Please design the rods of a small robot's upper arm. Four of them run parallel at the corners of a 26 mm square and join two printed end pieces. Each end piece grips a rod in a sprung jaw, 4.46 mm across when empty and meant for 3/16 inch (4.76 mm) rod. Measured along the rod from the outer face of the lower end piece, the jaws reach from 0 to 19 mm and from 54 to 67 mm. Nothing may stand out past either outer face. Pupils push the rods in endwise by hand, and take them out again. In the worst case a rod carries 29 N along its length, where the jaw slips, and 0.5 N sideways. Indoor use. 400 a year.

The jaws set the diameter at 4.76 mm. I make the rod 67 mm long, flush with both outer faces, so that each jaw grips over its whole depth. The loads are small: 29 N on 17.8 mm² is 1.6 MPa. Sideways, 0.5 N over half of the 35 mm free span gives 8.8 N mm, which is 0.8 MPa in a section modulus of 10.6 mm³. Metal rod would only add weight to the arm, so I use maple, a hard, straight-grained wood that comes as 3/16 inch rod. It is sawn to length against a stop. Tumbling breaks the edges of both ends by 0.3 mm, which leads the rod into the jaw and keeps the sawn edge from scraping the plastic.

The part in CadQuery (millimetres):

```python
"""Arm dowel."""

import cadquery as cq

DOWEL_D, DOWEL_EDGE = 4.76, 0.3  # 3/16 inch rod, its edges broken by tumbling
CONNECTOR_T = 13
SERVO_L = 40
SERVO_NOSE = 10
UPPER_ARM = 118
YOKE_FOOT = -34
YOKE_TOP = YOKE_FOOT + CONNECTOR_T
BLOCK_Z = SERVO_L - SERVO_NOSE
ARM_DOWEL = UPPER_ARM + YOKE_TOP - BLOCK_Z
length = ARM_DOWEL

result = (
    cq.Workplane("XY")
    .circle(DOWEL_D / 2)
    .extrude(length)
    .edges("%CIRCLE")
    .chamfer(DOWEL_EDGE)
)
```
